The control box of a heat press has a rear shell and this front, which carries the controls. It is 105 mm wide. From a knee, an upright apron drops 28 mm and a face rises 125 mm at 48 degrees from level; a flat top, 38 mm deep, follows.

Positions are x from the middle and y up the slope from the knee; depths are from the outer face.
- Circuit board: front at depth 9, screw holes at x = ±42, y = 21 and 103.
- On it: displays 30 x 13 at (-3, 64) and (-3, 81); 3 mm lamps at x = 23, y = 63, 72, 81; 8 mm keys at y = 48, x = ±6 and ±18.
- A foil, 86 x 88 x 0.25, centred at y = 65, to lie flush.
- Shell pillars: depth 14, x = ±37, y = 9 and 116, for 2.9 mm tapping screws from behind.
- Apron: M16 socket with flats 14.6 apart, at x = -24, 14 below the knee; it must not turn.
- Mains voltage inside.
- 20,000 a year.

Mains inside calls for an insulating, flame-retardant material, and the many openings and bosses call for moulding: ABS V0, 3 mm thick. Apron, slope and top are one piece, so no joint crosses the face that the user touches.

Board and shell are both fixed from behind, which keeps screws off the front. Four hollow bosses end at depth 9 for the board and four at depth 14 for the shell's pillars. Their pilot holes, 2.4 mm narrowing to 2.2, suit 2.9 mm tapping screws and stop 2 mm short of the face.

The openings are slightly larger than what stands in them: 30.6 x 13.6 mm for the displays, 3.4 for the lamps and 8.8 for the keys. A recess 0.25 mm deep takes the foil flush, with 0.3 mm all round. The socket's hole has two flats, 14.9 mm apart, which hold it while its nut or plug is turned. The moulding is gated on a small pad under the apron's lower edge, where the mark is hidden.

CAD program (FreeCAD, mm):

```python
"""Box panel."""

import FreeCAD as App
import Part
from FreeCAD import Vector
from math import cos, radians, sin, tan

BOX_W = 105
BOX_DEPTH = 122
APRON = 28
SLOPE = 48
SLOPE_L = 125
PANEL_T = 3
DISPLAY, DISPLAYS = (30, 13, 7), [(-3, 81), (-3, 64)]
LAMPS, KEYS, KEY_D = [(23, y) for y in (63, 72, 81)], [(x, 48) for x in (-18, -6, 6, 18)], 8
FOIL, FOIL_Y = (86, 88, 0.25), 65
GATE_PAD = (6, 2, 1.8)  # under the apron's lower edge, where the panel's runner is cut off
BOARD_Y = 62
BOARD_TOP = -9
BOARD_HOLES = [(s * 42, BOARD_Y + y) for s in (-1, 1) for y in (-41, 41)]
PILLARS, PILLAR_Z = [(s * 37, y) for s in (-1, 1) for y in (9, 116)], -14
SOCKET_AT, SOCKET_D, SOCKET_FLATS = (-24, -14), 16, 14.6  # on the apron: x, height over the knee
APRON_EDGE = Vector(0, -APRON * sin(radians(SLOPE)), -APRON * cos(radians(SLOPE)))
BOX_TOP = (SLOPE_L * cos(radians(SLOPE)), SLOPE_L * sin(radians(SLOPE)))
ORIGIN, X_AXIS = Vector(0, 0, 0), Vector(1, 0, 0)


def both_sides(half):
    """A symmetric outline from its right half."""
    return [*half, *((-p[0], *p[1:]) for p in reversed(half))]


def prism(points, direction):
    """A prism from the corners of its base."""
    return Part.Face(Part.makePolygon([*points, points[0]])).extrude(direction)


def rounded(corners):
    """A prism across the box from corners (x, y, radius) of its side view."""
    body = prism([Vector(-BOX_W, x, y) for x, y, _ in corners], Vector(2 * BOX_W, 0, 0))
    for x, y, radius in corners:
        if radius:
            corner = Vector(0, x, y)
            edge = min(body.Edges, key=lambda e: e.CenterOfMass.distanceToPoint(corner))
            body = body.makeFillet(radius, [edge])
    return body.rotated(ORIGIN, X_AXIS, -SLOPE)  # the panel lies level


def block(at, width, length, depth):
    """A block centred on at that goes down from height 0."""
    return Part.makeBox(width, length, depth, Vector(at[0] - width / 2, at[1] - length / 2, -depth))


def pin(at, d, depth):
    """A cylinder that goes down from height 0."""
    return Part.makeCylinder(d / 2, depth, Vector(*at, -depth))


def double_d(at, d, flats, depth):
    """A circle with two flats, which keeps a panel part from turning."""
    return pin(at, d, depth).common(block(at, flats, d + 1, depth))


def panel_body(draft=1):
    """Top, panel and apron, with the foil's recess. The sides lean in by draft toward the panel."""
    knee, brow = PANEL_T * tan(radians(45 - SLOPE / 2)), PANEL_T * tan(radians(SLOPE / 2))
    body = rounded([
        (0, -APRON, 0),
        (0, 0, 5),
        (BOX_TOP[0], BOX_TOP[1], 5),
        (BOX_DEPTH, BOX_TOP[1], 0),
        (BOX_DEPTH, BOX_TOP[1] - PANEL_T, 0),
        (BOX_TOP[0] + brow, BOX_TOP[1] - PANEL_T, 5 - PANEL_T),
        (PANEL_T, -knee, 5 - PANEL_T),
        (PANEL_T, -APRON, 0),
    ])
    outline = both_sides([(BOX_W / 2 + (z + PANEL_T) * tan(radians(-draft)), z) for z in (-120, 10)])
    sides = prism([Vector(x, -200, z) for x, z in outline], Vector(0, 400, 0))

    recess = block((0, FOIL_Y), FOIL[0] + 0.6, FOIL[1] + 0.6, FOIL[2])  # the foil's recess
    upright = [e for e in recess.Edges if abs(e.Vertexes[0].Z - e.Vertexes[1].Z) > 0.1]
    recess = recess.makeFillet(3.3, upright)
    return body.common(sides).cut(recess)


def cones(places, z, r1, r2, height):
    """Upright cones that stand on height z."""
    return [Part.makeCone(r1, r2, height, Vector(x, y, z)) for x, y in places]


panel = panel_body()
panel = panel.fuse(Part.makeBox(*GATE_PAD, APRON_EDGE - Vector(GATE_PAD[0] / 2, 0, GATE_PAD[2])))
for places, z in ((BOARD_HOLES, BOARD_TOP), (PILLARS, PILLAR_Z)):
    panel = panel.multiFuse(cones(places, z, 3.1, 3.3, -z - PANEL_T + 0.5))
    panel = panel.cut(cones(places, z, 1.2, 1.1, -z - 2))

through = 2 * PANEL_T
openings = [block(at, DISPLAY[0] + 0.6, DISPLAY[1] + 0.6, through) for at in DISPLAYS]
openings += [pin(at, 3.4, through) for at in LAMPS]
openings += [pin(at, KEY_D + 0.8, through) for at in KEYS]
socket = double_d(SOCKET_AT, SOCKET_D + 0.3, SOCKET_FLATS + 0.3, through)
openings.append(socket.rotated(ORIGIN, X_AXIS, 90 - SLOPE))
panel = panel.cut(openings).removeSplitter()

result = panel
Part.show(result)
```
